Propeller blade for a small camera drone, the kind that turns anticlockwise seen from above. It swings freely on a pin, so that it folds away and gives when it hits something.

The pin is 2.4 mm across, 6 mm from the rotor's axis. The gap between the hub plates is 2.6 mm. A 5.2 mm pillar stands on the rotor's axis, and the blade should swing at least 100° each way before touching it. Nothing may reach beyond 58 mm from the pin, because of the next rotor. Stay above a screw head 1.6 mm below your root's underside, 6 to 8.5 mm out from the pin when the blade is spread. Folded back along the arm, the blade lies over the same head, 13 to 16 mm out. Two blades lift 0.29 N at 6,150 rpm in hover and 0.45 N at full throttle on 3.7 V, near 7,700 rpm; a fresh cell gives 0.5 N. Crashes are daily life. 800,000 a year, plus spares.

Polypropylene bends in a crash where a stiffer plastic would snap, and it is light. Moulding gives the twist for free.

I use 55 mm from pin to tip, a 122 mm rotor, because more disc area means less power in hover. The chord is widest near the root, 14 mm, and narrows to about 8 at the tip. The pitch falls from 17° to about 10°, since the tip moves faster. Thickness goes from 1.4 to 0.8 mm, with 0.6 mm edges that fill in the mould and are kinder to fingers. The trailing edge dips at most 1.4 mm below the root's underside. That is only 0.2 mm above the screw head when the blade is folded, and the slack between the hub plates may let it rest there at a standstill.

The root is a 2.4 mm thick eye of 2.9 mm radius with a 2.6 mm hole, so it turns freely on the pin and clears the pillar by 0.5 mm. A fresh cell's 0.5 N takes 7,700 rpm × √(0.5/0.45) = 8,100 rpm. There a blade of roughly 0.5 g pulls with 0.5 g × 30 mm × (850/s)² = 11 N. The eye has 7.7 mm² beside the hole: 1.4 MPa.

CAD program (FreeCAD, mm):

```python
"""Blade B."""

import math
import FreeCAD as App
import Part
from FreeCAD import Vector

PLAY = 0.1  # a side, between mouldings that move
PIN_D = 2.4
BLADE_ROOT_H = 2.4
BLADE_L, BLADE_EDGE = 55, 0.6
BLADE_ROWS = [(1.6, 2.2, 0, -2.2, 0, 1.4), (3.5, 3.4, 0.2, -3.2, -0.3, 1.4), (6, 5, 0.7, -4.3, -0.8, 1.3), (9, 6.1, 1.4, -5.7, -1.7, 1.2),
              (12.5, 6.9, 1.9, -7, -2.3, 1.1), (17, 7, 2, -6.7, -2.2, 1), (25, 6.2, 1.9, -6.1, -1.6, 1), (35, 5.3, 1.8, -5.5, -0.9, 0.9),
              (45, 4.4, 1.7, -4.8, -0.3, 0.9), (BLADE_L + 1, 3.6, 1.6, -4.2, 0.2, 0.8)]


def outline(points, z=0):
    """A closed wire through corners (x, y) or (x, y, radius)."""
    spots = [Vector(p[0], p[1], z) for p in points]
    corners = []
    for k, p in enumerate(points):
        if len(p) < 3:
            corners.append((spots[k],))
            continue
        a = (spots[k] - spots[k - 1]).normalize()
        b = (spots[(k + 1) % len(spots)] - spots[k]).normalize()
        turn = math.atan2(a.cross(b).z, a.dot(b))
        r = p[2]
        cut = r * math.tan(abs(turn) / 2)
        middle = spots[k] + (b - a).normalize() * (r / math.cos(turn / 2) - r)
        corners.append((spots[k] - a * cut, middle, spots[k] + b * cut))
    edges = []
    for corner, following in zip(corners, corners[1:] + corners[:1]):
        if len(corner) > 1:
            edges.append(Part.Arc(*corner).toShape())
        edges.append(Part.LineSegment(corner[-1], following[0]).toShape())
    return Part.Wire(edges)


def prism(points, z0, z1):
    """A prism that has this outline from z0 to z1."""
    return Part.Face(outline(points, z0)).extrude(Vector(0, 0, z1 - z0))


def row_at(rows, x):
    """The row at x, on curves that pass through the given rows without overshooting them."""
    rates = [[(v - u) / (b[0] - a[0]) for u, v in zip(a, b)] for a, b in zip(rows, rows[1:])]
    slopes = [rates[0], *([2 * p * q / (p + q) if p * q > 0 else 0 for p, q in zip(a, b)] for a, b in zip(rates, rates[1:])), rates[-1]]
    k = max(i for i in range(len(rows) - 1) if i == 0 or rows[i][0] <= x)
    h = rows[k + 1][0] - rows[k][0]
    t = (x - rows[k][0]) / h
    return [(1 + 2 * t) * (1 - t) ** 2 * a + t * (1 - t) ** 2 * h * p + t * t * (3 - 2 * t) * b + t * t * (t - 1) * h * q
            for a, b, p, q in zip(rows[k], rows[k + 1], slopes[k], slopes[k + 1])]


BLADE_STATIONS = [1.6, 3.5, 6, 9, 12.5, 16, 20, 25, 31, 37, 43, 49, BLADE_L + 1]


def camber_line(x):
    """Leading edge, crest and trailing edge of the blade at x, and its thickness there."""
    _, lead_y, lead_z, trail_y, trail_z, thick = row_at(BLADE_ROWS, x)
    lead = Vector(x, lead_y, lead_z + BLADE_ROOT_H / 2)
    trail = Vector(x, trail_y, trail_z + BLADE_ROOT_H / 2)
    crest = (lead + trail) * 0.5 + Vector(0, 0, 0.05 * (lead_y - trail_y) * min(x / 12, 1))
    return lead, crest, trail, thick


def aerofoil(x):
    lead, crest, trail, thick = camber_line(x)
    edge, belly = Vector(0, 0, BLADE_EDGE / 2), Vector(0, 0, thick / 2)
    return Part.Wire([
        Part.Arc(lead + edge, crest + belly + Vector(0, 0, 0.02), trail + edge).toShape(),
        Part.LineSegment(trail + edge, trail - edge).toShape(),
        Part.Arc(trail - edge, crest - belly, lead - edge).toShape(),
        Part.LineSegment(lead - edge, lead + edge).toShape(),
    ])


def make_blade_b():
    """Turns anticlockwise from above."""
    blade = Part.makeLoft([aerofoil(x) for x in BLADE_STATIONS], True, False, False, 8)
    tip = [(0, -9), (BLADE_L - 6, -9), (BLADE_L - 6, -4.9), (BLADE_L - 0.2, -4.1, 1), (BLADE_L, 3.5, 1.6), (BLADE_L - 6, 4.4), (BLADE_L - 6, 9), (0, 9)]
    blade = blade.common(prism(tip, -4, 6))

    # the root, a teardrop
    root = Part.makeCylinder(2.9, BLADE_ROOT_H)
    root = root.fuse(prism([(0.9, -2.7), (8, 0, 1.3), (0.9, 2.7)], 0, BLADE_ROOT_H)).removeSplitter()
    blade = blade.fuse(root).removeSplitter()

    blade = blade.cut(prism([(2.5, -1.25, 0.3), (5.7, 0, 0.5), (2.5, 1.25, 0.3)], BLADE_ROOT_H - 0.5, BLADE_ROOT_H))

    bore_r = PIN_D / 2 + PLAY
    blade = blade.cut(Part.makeCylinder(bore_r, BLADE_ROOT_H + 2, Vector(0, 0, -1)))

    # The chamfer at the mouth of the bore
    depth = 0.3
    mouth_r, h = bore_r + 0.7 * depth, 1.3 * depth
    blade = blade.cut(Part.makeCone(mouth_r, mouth_r - h * math.tan(math.radians(35)), h))
    return blade.removeSplitter()


result = make_blade_b()
Part.show(result)
```
